- Job: hold the steering knuckle and the drive shaft's outer bearing at the end of a rover's axle.
- Datum: where the upright kingpin axis crosses the shaft's axis. "Inboard" is along the shaft.
- Knuckle: 26 mm high, centred on the datum, turning 35 degrees each way. Brass bushes of 4.95 mm stand on it above and below, with 4.1 mm between the knuckle and their flanges.
- Axle: a 5 mm plate whose outer face is 20 mm inboard, with an 8.1 mm hole; behind it an 8.05 mm hole, 2.5 mm deep. Four M2.5 threads at ±6.3 x ±6.3 mm lie behind the plate.
- Bearing: 685 (5 x 11 x 5 mm), its outer face 10 mm inboard. The shaft is 4.9 mm beyond it.
- Shaft joint: 12.5 mm across, turning at the datum.
- Load: 42 N upward at the wheel, 35 mm outboard.
- Mud and grit; 200 a year.

The shape is a block with two ears, milled from 6061-T6. The kingpin holes come first and are reamed right through in one pass, because the knuckle would bind on two holes that don't line up.

The gap between the ears is 26.2 mm, so the knuckle has 0.1 mm above and below. The ears are 3.9 mm thick, so the bush flanges don't pinch them. If one ear takes the whole 42 N, 10 mm out from the block, it bends to about 8 MPa.

The bearing seat opens toward the wheel, and the bearing goes in between the ears. Behind it a 5.5 mm bore clears the shaft. A pilot of 8 mm, 7 mm long, reaches through the plate into the axle and lines up all three pieces.

The screws go in between the ears too. Their heads are sunk 3 mm, out of the turning joint's way. The wheel load, 55 mm from the back face, pulls the worst screw with about 70 N, which is 21 MPa.

The model, in CadQuery:

```python
"""Hub carrier."""

import math
import cadquery as cq

CLEAR_M25 = 2.7
LEAD_IN = 0.3
PRESS = 0.006
SHAFT_BEARING = (5, 11, 5)


def polar(start, length, angle):
    return start[0] + length * math.cos(math.radians(angle)), start[1] + length * math.sin(math.radians(angle))


END_SCREWS = [(x, z) for x in (-6.3, 6.3) for z in (-6.3, 6.3)]
PILOT_D = 8
PILOT_L = 7
CARRIER_W, CARRIER_BACK, CARRIER_FACE, CARRIER_GAP, CARRIER_H, EAR_R = 20, -20, -10, 13.1, 17, 5.5
CARRIER_SEAT, CARRIER_PAD = 3, (19, 6)  # depth of the screws' counterbores; height and depth of the pad that lies on the axle's 5 mm plate
BUSH_D = 5


def tangent(one, other):
    """The angle of the outward normal of the line that runs round from one circle (x, y, radius) to the next."""
    dx, dy = other[0] - one[0], other[1] - one[1]
    return math.degrees(math.atan2(dy, dx) - math.acos((one[2] - other[2]) / math.hypot(dx, dy)))


def belt(plane, circles):
    """The outline of a belt round circles (x, y, radius), listed anticlockwise."""
    outline = plane.moveTo(*polar(circles[0], circles[0][2], tangent(circles[-1], circles[0])))
    for k, here in enumerate(circles):
        after = circles[(k + 1) % len(circles)]
        start, end = tangent(circles[k - 1], here), tangent(here, after)
        middle = start + (end - start) % 360 / 2
        outline = outline.threePointArc(polar(here, here[2], middle), polar(here, here[2], end))
        if k < len(circles) - 1:
            outline = outline.lineTo(*polar(after, after[2], end))
    return outline.close()


def make_hub_carrier():
    """The kingpin is the z axis, and y points to the wheel."""
    half = CARRIER_W / 2
    carrier = belt(
        cq.Workplane("XY"),
        [(-half + 1, CARRIER_BACK + 1, 1), (half - 1, CARRIER_BACK + 1, 1), (half - 1, CARRIER_FACE, 1), (0, 0, EAR_R), (-half + 1, CARRIER_FACE, 1)],
    ).extrude(CARRIER_H, both=True)

    gap = (
        cq.Workplane("XY")
        .box(2 * CARRIER_W, 20, 2 * CARRIER_GAP, centered=(True, False, True))
        .translate((0, CARRIER_FACE, 0))
    )
    rebates = (
        cq.Workplane("XZ", origin=(0, CARRIER_BACK, 0))
        .rarray(1, CARRIER_PAD[0] + CARRIER_H, 1, 2)
        .rect(2 * CARRIER_W, CARRIER_H)
        .extrude(-CARRIER_PAD[1])
    )
    pilot = (
        cq.Workplane("XZ", origin=(0, CARRIER_BACK, 0))
        .circle(PILOT_D / 2)
        .extrude(PILOT_L)
        .faces("<Y")
        .chamfer(LEAD_IN)
    )

    # The bearing's seat touches the outer ring only.
    seat_r = (SHAFT_BEARING[1] - PRESS) / 2
    seat_end = CARRIER_FACE - SHAFT_BEARING[2]
    bore = (
        cq.Workplane("XY")
        .polyline([
            (0, CARRIER_FACE),
            (seat_r + LEAD_IN, CARRIER_FACE),
            (seat_r, CARRIER_FACE - LEAD_IN),
            (seat_r, seat_end),
            (8 / 2, seat_end),
            (8 / 2, seat_end - 0.5),
            (5.5 / 2, seat_end - 0.5),
            (5.5 / 2, CARRIER_BACK - PILOT_L),
            (0, CARRIER_BACK - PILOT_L),
        ])
        .close()
        .revolve(360, (0, 0), (0, 1))
    )

    return (
        carrier.cut(gap)
        .cut(rebates)
        .union(pilot)
        .cut(bore)
        .copyWorkplane(cq.Workplane("ZX", origin=(0, CARRIER_FACE, 0)))
        .pushPoints([(z, x) for x, z in END_SCREWS])
        .cboreHole(CLEAR_M25, 4.8, CARRIER_SEAT, CARRIER_FACE - CARRIER_BACK)
        .copyWorkplane(cq.Workplane("XY", origin=(0, 0, CARRIER_H)))
        .hole(BUSH_D, 2 * CARRIER_H)
    )


result = make_hub_carrier()
```
